A plotter's ball screw runs in a pair of angular contact bearings, 19 mm outside, that must be kept in their housing when the screw pulls towards the motor with up to 700 N. Measured from the screw's axis, the outer ring's face spans diameters 11.7 to 19 and stands 0.2 mm proud of the housing wall. The inner ring, 11.5 mm across, and a spacer of 11.3 mm turn inside it. A lock nut turns 4 mm in front of the ring's face. The wall has four M3 threads on a 26 mm circle, 90° apart, and lies at the bottom of a 34 mm bore. We need 50 a year, for indoor use.

The piece must press on the outer ring alone and stay clear of all that turns. A flat ring does it: 33 mm outside to drop into the 34 mm bore, and a 16 mm hole. That leaves 1.5 mm of bearing face under it all round and 2.3 mm of air to the spacer.

At 3 mm thick it ends 1 mm short of the lock nut. The thrust acts 4.25 mm inside the screw circle, and nothing holds the piece outside the screws, so it tends to dish: 700 x 4.25 / 2π = 474 N mm on a radial section, which at a hole is 5.1 mm wide, gives about 60 MPa in bending, which is little for C45. As the ring stands proud, the screws clamp the bearing and not the wall, so their own pull bends the piece too. At the usual 1.2 N m for class 8.8 they would pull with about 2 kN each, 8 kN in all, and give some 700 MPa, twice the yield point of C45. Tighten them to 0.3 N m only, with thread lock: that is about 0.5 kN each, 2 kN in all, which still exceeds the thrust nearly three times and gives about 180 MPa. Four 3.4 mm holes take the M3 screws. With no step or thread it is simply cut by laser from flat steel.

The model, in FreeCAD:

```python
"""XY bearing retainer."""

import math
import FreeCAD as App
import Part
from FreeCAD import Vector

CLEARANCE = {2: 2.4, 2.5: 2.9, 3: 3.4, 4: 4.5, 5: 5.5, 6: 6.6}
RETAINER = 33
RETAINER_BORE = 16
RETAINER_CIRCLE = 26
RETAINER_ANGLES = (0, 90, 180, 270)
RETAINER_T = 3


def circle_of(d, angles, centre=0):
    return [(d / 2 * math.cos(math.radians(a)), centre + d / 2 * math.sin(math.radians(a))) for a in angles]


ring = Part.makeCylinder(RETAINER / 2, RETAINER_T)
holes = [Part.makeCylinder(RETAINER_BORE / 2, RETAINER_T + 2, Vector(0, 0, -1))]
for x, y in circle_of(RETAINER_CIRCLE, RETAINER_ANGLES):
    holes.append(Part.makeCylinder(CLEARANCE[3] / 2, RETAINER_T + 2, Vector(x, y, -1)))

result = ring.cut(holes)
Part.show(result)
```
